A tall sheet housing beside a gantry's right wall hides its drives. Design its side towards the wall; 60 a year. y runs back from the cabinet's front, z up from the floor.

The housing's welded shell runs from y 0 to 1,450 with its top at z 1,618 and both upper corners cut by 45. It stands on a frame at z 807 as far as y 1,250, and hangs to 770 behind it. The wall has M5 threads at y 110, 625 and 1,140, z 1,360.5.

The moving bridge crosses the sheet's plane between y 191 and 1,302, z 1,413 and 1,560. A fixed drive stands through it at y 1,235 to 1,388, z 1,377 to 1,453, and a fixed home sensor at y 1,124 to 1,159, z 1,395 to 1,412. The housing slides on sideways, over the parked bridge: a cable clip reaches up to z 1,575, and other parts hang down to z 1,307 between y 840 and 950. A cable tray will be welded on at y 660 to 1,240, z 1,160 to 1,204. Keep it light enough to lift.

Most of this sheet is openings, so it is a flat laser-cut blank of 1.2 mm DC01, welded to the shell and powder coated with it.

One slot, y 120 to 1,410 and z 1,372 to 1,580, serves the bridge, the fixed drive and the sensor. It leaves 71 mm ahead of the bridge, 22 mm behind the drive, 5 mm under it, and 5 mm over the clip when the housing slides on.

The hanging parts would still catch below the slot. A notch from y 740 to 1,060 opens it down to z 1,290, so the housing goes on and off with the bridge in place.

Two windows lighten the sheet by about 3.6 kg. The upper one ends at y 620, which leaves metal for the tray's weld.

The lower edge is stepped: 807 over the frame, 770 behind it. Three 6.5 mm holes take the wall's screws. Window corners have a 10 mm radius.

The part in CadQuery (millimetres):

```python
"""Housing inner side, drawn flat: the cabinet's y runs along x here, its z along y, and the thickness goes away from the wall."""

import cadquery as cq

DEPTH = 1250
SEAM_Z = 770
DECK_Z = 807
SHEET = 1.2
TUBE = 40
SIDE_SCREWS = (-515, 0, 515)
WALL_Z = 1390
SEAT_T = 9.5
SILL_Z, BEAM_Z, SILL_SCREW_UP = DECK_Z + TUBE / 2, WALL_Z - SEAT_T - TUBE / 2, 8
HOUSING_D = 1450
HOUSING_Z = 1618
HOUSING_CUT = 45
BRIDGE_SLOT_Y = (120, 1410)
BRIDGE_SLOT_Z = (1372, 1580)
LIGHTENING, DRIVE_NOTCH_Y, DRIVE_NOTCH_Z = [((60, 1190), (870, 1130)), ((60, 620), (1170, 1320))], (740, 1060), 1290
PANEL_HOLE = 6.5


def window(xs, ys, r):
    """A rounded rectangle between given edges, as thick as the sheet."""
    return (
        cq.Workplane("XY")
        .center(sum(xs) / 2, sum(ys) / 2)
        .rect(xs[1] - xs[0], ys[1] - ys[0])
        .extrude(SHEET)
        .edges("|Z")
        .fillet(r)
    )


SIDE_SCREW_Y = [DEPTH / 2 + y for y in SIDE_SCREWS]
WALL_HOLES = [(y, z) for y in SIDE_SCREW_Y for z in (SILL_Z + SILL_SCREW_UP, BEAM_Z)]
HOUSING_LINE = [(HOUSING_D, HOUSING_Z - HOUSING_CUT), (HOUSING_D - HOUSING_CUT, HOUSING_Z), (HOUSING_CUT, HOUSING_Z), (0, HOUSING_Z - HOUSING_CUT), (0, SEAM_Z)]
INNER_SIDE_HOLES = WALL_HOLES[1::2]


def housing_outline():
    return (
        cq.Workplane("XY")
        .polyline([*HOUSING_LINE, (HOUSING_D, SEAM_Z)])
        .close()
        .extrude(SHEET)
        .edges("|Z and (not (<X and <Y))")
        .fillet(2 * SHEET)
    )


part = housing_outline().cut(window((-10, DEPTH + 1), (0, DECK_Z), 1))
for ys, zs in ((BRIDGE_SLOT_Y, BRIDGE_SLOT_Z), (DRIVE_NOTCH_Y, (DRIVE_NOTCH_Z, WALL_Z)), *LIGHTENING):
    part = part.cut(window(ys, zs, 10))

result = part.cut(
    cq.Workplane("XY").pushPoints(INNER_SIDE_HOLES).circle(PANEL_HOLE / 2).extrude(SHEET)
)
```
